Design the front chainring for a city bicycle, 200,000 a year. It should have 44 teeth for 1/2 x 3/32 in chain with 7.75 mm rollers.

It sits on a splined spigot of the right crank, against a shoulder, which is the datum. The splines' ends are then staked over its inner face, which holds it there and closes the play in the splines. The spigot has 16 splines, 31 mm over the tips and 26 mm at the roots. The grooves between them have 1.5 mm round bottoms and open by 15° to each side. The chain's centreline runs 3.1 mm inboard of the shoulder.

A chain guard is held by five M4 screws on a 145 mm circle, halfway between the crank's direction and its neighbours at 72° steps. A plastic cover, 50 mm in radius, lies on the outer face and needs edges about 26 mm from the axis to hook behind.

The chain pulls with up to 2.48 kN, which is 221 N m at the spigot. Expect rain, salt and grit. Keep it light.

Steel sheet S355, 2.2 mm thick, enters the 2.4 mm chain and can be blanked, formed and pierced in a press. It is then coated against salt.

Forty-four teeth at 12.7 mm pitch give a 178 mm pitch circle. The tooth gaps have a 3.95 mm radius for the 7.75 mm rollers, and the teeth are coined to about 1.6 mm at the tips to lead into the chain.

A flat ring would put its middle 1.1 mm inboard of the shoulder. Stepping the rim by 2 mm brings it to 3.1 mm, with 5 mm bend radii.

Five windows leave 21 mm spokes, with a guard hole at the end of each. Four windows have a round inner end, 26.3 mm from the axis, for the cover's hooks. The fifth, over the crank, has a lobe with a short slot. Corners are rounded because stress gathers there: at full chain pull the ring has no reserve.

The part in FreeCAD (millimetres):

```python
"""Chainring."""

import FreeCAD as App
import Part
from FreeCAD import Vector
from math import cos, hypot, pi, radians, sin

SPIGOT_D = 31
SPLINES, SPLINE_DEPTH, SPLINE_R, SPLINE_FLANK = 16, 2.5, 1.5, 15
SPLINE_CENTRE = SPIGOT_D / 2 - SPLINE_DEPTH + SPLINE_R
TEETH, CHAIN_PITCH, SEAT_R, GAP_ANGLE, TIP_R = 44, 12.7, 3.95, 53, 1.2
PITCH_R = CHAIN_PITCH / 2 / sin(pi / TEETH)
RING_T = 2.2
STEP_R, STEP_H, STEP_BEND = (77, 82.5), 2, 5
BEVEL, BEVEL_L = 0.3, 3  # lead-in on both sides of the teeth
SPOKES, SPOKE_W, WINDOW_R, WINDOW_NOSE, WINDOW_CORNER = 5, 21, 72, 12, 8
SPOKE_ANGLE = 180 / SPOKES
WINDOW_APEX = SPOKE_W / 2 / sin(radians(SPOKE_ANGLE))
GUARD_R, GUARD_D = 72.5, 4.5
SLOT_X, SLOT_L, SLOT_W, LOBE_R, LOBE_CORNER = 34.5, 13.5, 10.5, 14, 3.5

ORIGIN, AXIS = Vector(0, 0, 0), Vector(0, 0, 1)


def prism(outline):
    """A prism that passes right through the ring."""
    face = Part.Face(outline).translated(Vector(0, 0, -3 * RING_T))
    return face.extrude(Vector(0, 0, 6 * RING_T))


def cylinder(radius, x=0, y=0):
    """A cylinder that passes right through the ring."""
    return Part.makeCylinder(radius, 6 * RING_T, Vector(x, y, -3 * RING_T))


def upright_edges(solid):
    return [e for e in solid.Edges if e.BoundBox.ZLength > RING_T]


def round_nose(solid, radius):
    """Fillet the upright edges at the lowest x."""
    edges = upright_edges(solid)
    nose_x = min(e.CenterOfMass.x for e in edges)
    return solid.makeFillet(radius, [e for e in edges if e.CenterOfMass.x < nose_x + 0.01])


def rounded_wedge(tip, angle, radius=0):
    """A wedge that opens along x from its tip, by that angle to each side."""
    apex = tip - radius * (1 / sin(radians(angle)) - 1)
    far_x, far_y = apex + 2 * WINDOW_R * cos(radians(angle)), 2 * WINDOW_R * sin(radians(angle))
    corners = [Vector(apex, 0, 0), Vector(far_x, -far_y, 0), Vector(far_x, far_y, 0)]
    wedge = prism(Part.makePolygon(corners + corners[:1]))
    if radius:
        wedge = round_nose(wedge, radius)
    return wedge


def spigot_outline(play=0):
    """The serration that turns the ring. Staking closes the play that it is cut with."""
    outline = cylinder(SPIGOT_D / 2 - play)
    notch = rounded_wedge(SPLINE_CENTRE - SPLINE_R - play, SPLINE_FLANK, SPLINE_R + play)
    for k in range(SPLINES):
        outline = outline.cut(notch.rotated(ORIGIN, AXIS, (2 * k + 1) * 180 / SPLINES))
    return outline


def tooth_outline():
    half_gap, half_pitch = radians(GAP_ANGLE / 2), pi / TEETH
    root = PITCH_R - SEAT_R / sin(half_gap)
    point = root * sin(half_gap) / sin(half_gap - half_pitch)
    corners = []
    for k in range(2 * TEETH):
        r = root if k % 2 else point
        corners.append(Vector(r * cos(k * half_pitch), r * sin(k * half_pitch), 0))
    teeth = prism(Part.makePolygon(corners + corners[:1]))
    tips = [e for e in upright_edges(teeth) if hypot(e.CenterOfMass.x, e.CenterOfMass.y) > PITCH_R]
    teeth = teeth.makeFillet(TIP_R, tips)
    seats = [e for e in upright_edges(teeth) if hypot(e.CenterOfMass.x, e.CenterOfMass.y) < root + 1]
    return teeth.makeFillet(SEAT_R, seats)


def window(lobe):
    opening = cylinder(WINDOW_R).common(rounded_wedge(WINDOW_APEX, SPOKE_ANGLE))
    corners = [e for e in upright_edges(opening) if abs(e.CenterOfMass.y) > SPOKE_W]
    opening = opening.makeFillet(WINDOW_CORNER, corners)
    if lobe:
        inner = Part.makeBox(
            2 * SLOT_X, 2 * WINDOW_R, 6 * RING_T, Vector(-SLOT_X, -WINDOW_R, -3 * RING_T)
        )
        boss = cylinder(LOBE_R, SLOT_X)
        return round_nose(opening.cut(inner).cut(boss), LOBE_CORNER)
    return round_nose(opening, WINDOW_NOSE)


def slot():
    r = SLOT_W / 2
    left, right = SLOT_X - SLOT_L / 2 + r, SLOT_X + SLOT_L / 2 - r
    outline = [
        Part.LineSegment(Vector(left, -r, 0), Vector(right, -r, 0)),
        Part.Arc(Vector(right, -r, 0), Vector(right + r, 0, 0), Vector(right, r, 0)),
        Part.LineSegment(Vector(right, r, 0), Vector(left, r, 0)),
        Part.Arc(Vector(left, r, 0), Vector(left - r, 0, 0), Vector(left, -r, 0)),
    ]
    return prism(Part.Wire([curve.toShape() for curve in outline]))


def ring_openings():
    openings = [spigot_outline(), window(lobe=True)]
    plain = window(lobe=False)
    for k in range(1, SPOKES):
        openings.append(plain.rotated(ORIGIN, AXIS, 2 * k * SPOKE_ANGLE))
    for k in range(SPOKES):
        angle = radians((2 * k + 1) * SPOKE_ANGLE)
        openings.append(cylinder(GUARD_D / 2, GUARD_R * cos(angle), GUARD_R * sin(angle)))
    openings.append(slot())
    return openings


def ring_dish(radius):
    """The formed disc: its rim steps toward the frame, and is coined thinner where the teeth enter the chain."""
    face = [
        (0, 0, 0),
        (STEP_R[0], 0, 0),
        (STEP_R[1], STEP_H, 0),
        (PITCH_R, STEP_H, 0),
        (PITCH_R + BEVEL_L, STEP_H, BEVEL),
        (radius, STEP_H, BEVEL),
    ]
    section = [Vector(r, 0, z + coin) for r, z, coin in face]
    section += [Vector(r, 0, z + RING_T - coin) for r, z, coin in face[::-1]]
    dish = Part.Face(Part.makePolygon(section + section[:1])).revolve(ORIGIN, AXIS, 360)
    bends = [
        e for e in dish.Edges if isinstance(e.Curve, Part.Circle) and 1 < e.Curve.Radius < PITCH_R - 1
    ]
    # the seam of the revolved faces lies in a gap, so that it splits no tooth
    return dish.makeFillet(STEP_BEND, bends).rotated(ORIGIN, AXIS, 180 / TEETH)


result = ring_dish(PITCH_R + 5).common(tooth_outline()).cut(ring_openings()).removeSplitter()
Part.show(result)
```
